- The tail's half of a joint that lets a drone's tail come off for transport. The tail is tied to two booms, so nothing here has to set its angle.
- Datum: the joint face.
- Ahead of it: a 28 mm bore, 40.4 mm deep, in the boom's socket.
- Behind it: a carbon tail tube, 30 mm outside, 28 inside, starting 4 mm back.
- A union nut, M36 x 1.5, slides on the tube. Its lip has a 30.4 mm bore and pulls forward on this part, 4 mm behind the datum. The nut goes on the tube first, and this part is then put in through the nut's thread.
- Servo connector: 10 mm across, 12 long, front face 40 mm ahead of the datum, its lead running back into the tube.
- Load: 75 N on the tail, 246 mm behind the datum.
- 120 a year.

Three diameters settle the flange. It must be wider than the lip's 30.4 mm bore to be pulled, and must pass the nut's thread, about 34.4 mm inside. At 33.5 mm it does both, and 4 mm of thickness puts its back where the lip bears.

The nose takes the bending: 27.94 mm across and 40 long, with 0.06 mm of play in the socket and a 1 mm chamfer to find the way in. At the flange, 75 N x 246 mm is 18.5 N m. With a 25 mm bore the wall is about 1.5 mm, and the stress is 24 MPa.

The bore stops 7 mm short of the tip. That end wall holds the connector in a 10.1 mm hole, and the lead runs back through the bore.

Behind the flange a 27.9 mm spigot is glued 35 mm deep into the tube. The whole part is round, so it is turned from 6061 bar, with nose and flange face cut in one chucking to stay square. It is anodised against corrosion on carbon.

The part in CadQuery (millimetres):

```python
"""Coupling plug."""

import cadquery as cq

MINI_D = 10
TAIL_TUBE = (30, 28)
COUPLING_BORE = 28
COUPLING_NOSE, COUPLING_FLANGE, COUPLING_SPIGOT = 40, (33.5, 4), 35


def turned(*profile):
    """A half section of (radius, z), revolved about Z."""
    return cq.Workplane("XZ").polyline(profile).close().revolve(360, (0, 0), (0, 1))


PLUG_END, NOSE_R, TAIL_SPIGOT_R = COUPLING_FLANGE[1] + COUPLING_SPIGOT, COUPLING_BORE / 2 - 0.03, TAIL_TUBE[1] / 2 - 0.05
PLUG_OUTSIDE = ((NOSE_R - 1, -COUPLING_NOSE), (NOSE_R, 1 - COUPLING_NOSE), (NOSE_R, 0), (COUPLING_FLANGE[0] / 2, 0), (COUPLING_FLANGE[0] / 2, COUPLING_FLANGE[1]), (TAIL_SPIGOT_R, COUPLING_FLANGE[1]),
                (TAIL_SPIGOT_R, PLUG_END - 0.5), (TAIL_SPIGOT_R - 0.5, PLUG_END))
PLUG_INSIDE = ((12.5, PLUG_END), (12.5, 7 - COUPLING_NOSE), (MINI_D / 2 + 0.05, 7 - COUPLING_NOSE), (MINI_D / 2 + 0.05, -COUPLING_NOSE))

result = turned(*PLUG_OUTSIDE, *PLUG_INSIDE)
```
